Two air passages cross the joint between a small pilot valve and the block it is screwed to, and this part seals both from outside and from each other. It lies in a recess 0.75 mm deep in the valve's foot: a 5.5 mm circle round a 3.4 mm outlet bore, joined to a 3.5 mm wide arm with a rounded end centred on the 1.2 mm inlet, 3.4 mm from the bore's axis. A spring 3.1 mm across stands on the block inside the outlet bore and passes through the part. Valves are handled as loose units before mounting, and neither spring nor seal may drop out then. The inlet carries up to 0.7 MPa, 1.05 MPa at proof, while the outlet may be vented; the air is dry and oil-free at 5 to 50 °C. The yearly number is 60,000.

Both passages lie close together, so one moulded piece with two holes seals them. Two O-rings of 1 mm cord would need 1.7 + 1 + 0.6 + 1 = 4.3 mm between centres, and there are 3.4 mm.

It is 1 mm thick in a 0.75 mm recess, a squeeze of 25 %. The web between the holes has the full 0.7 MPa across it and is at least 0.85 mm wide. The edges slope by 8 degrees, so the side toward the recess's floor is narrower and has room to spread when squeezed.

Two nibs, 0.6 mm high, hold things together before mounting. They stand on opposite sides of the outlet hole. Outward they reach 2.85 mm from its centre, 0.1 mm more than the recess, and so wedge the gasket in. Inward they reach to 1.5 mm, 0.05 mm less than the spring's radius, and so grip its coil. Elsewhere the hole clears the spring by at least 0.1 mm.

NBR is soft enough for the nibs to be pushed in by hand.

The model, in FreeCAD:

```python
"""Pilot gasket. Its nibs grip its recess and the button's spring while the pilot is off the block

The button is the valve's hand override; it slides in the outlet bore, above the spring.
x counts from the valve's end, so the outlet bore's axis is at x = 9 and the inlet's at x = 5.6.
z = 0 lies on the block, and the top faces the recess's floor.
"""

import math

import FreeCAD as App
import Part
from FreeCAD import Vector

GASKET_T = 1
BUTTON_X, BUTTON_D = 9, 3.4
BUTTON_SPRING_D = 3.1
INLET_X = 5.6


def boss(x, d, taper):
    """A round boss on z = 0 that narrows toward its top."""
    r = d / 2
    return Part.makeCone(r, r - GASKET_T * math.tan(math.radians(taper)), GASKET_T, Vector(x, 0, 0))


def bore(x, d, taper):
    """A round hole with its full diameter at the gasket's top, narrowing toward z = 0."""
    r = d / 2
    return Part.makeCone(r - GASKET_T * math.tan(math.radians(taper)), r, GASKET_T, Vector(x, 0, 0))


def pilot_gasket_outline(taper):
    """The round part about the button, with a round-ended arm to the inlet."""
    r = 3.3 / 2
    top_r = r - GASKET_T * math.tan(math.radians(taper))
    inlet = Vector(INLET_X, 0, 0)
    end = Part.makeCone(r, top_r, GASKET_T, inlet, Vector(0, 0, 1), 180)
    end = end.rotated(inlet, Vector(0, 0, 1), 90)
    section = Part.makePolygon([
        Vector(INLET_X, -r, 0),
        Vector(INLET_X, r, 0),
        Vector(INLET_X, top_r, GASKET_T),
        Vector(INLET_X, -top_r, GASKET_T),
        Vector(INLET_X, -r, 0),
    ])
    arm = Part.Face(section).extrude(Vector(BUTTON_X - 1 - INLET_X, 0, 0))
    arm = arm.fuse(end).removeSplitter()
    return boss(BUTTON_X, BUTTON_D + 1.9, taper).fuse(arm).removeSplitter()


def slot(start, end, a, b, width):
    """An upright slot from a to b, the centres of its round ends, with b beyond a along y."""
    r = width / 2
    x = a[0]
    outline = Part.Wire([
        Part.LineSegment(Vector(x + r, a[1], start), Vector(x + r, b[1], start)).toShape(),
        Part.Arc(Vector(x + r, b[1], start), Vector(x, b[1] + r, start), Vector(x - r, b[1], start)).toShape(),
        Part.LineSegment(Vector(x - r, b[1], start), Vector(x - r, a[1], start)).toShape(),
        Part.Arc(Vector(x - r, a[1], start), Vector(x, a[1] - r, start), Vector(x + r, a[1], start)).toShape(),
    ])
    return Part.Face(outline).extrude(Vector(0, 0, end - start))


gasket = pilot_gasket_outline(8)
gasket = gasket.cut(bore(INLET_X, 1.5, 8))
gasket = gasket.cut(bore(BUTTON_X, BUTTON_D + 0.2, 8))
nib = slot(0, 0.6, (BUTTON_X, BUTTON_SPRING_D / 2 + 0.35), (BUTTON_X, BUTTON_D / 2 + 0.75), 0.8)
gasket = gasket.multiFuse([nib, nib.mirror(Vector(0, 0, 0), Vector(0, 1, 0))]).removeSplitter()

result = gasket
Part.show(result)
```
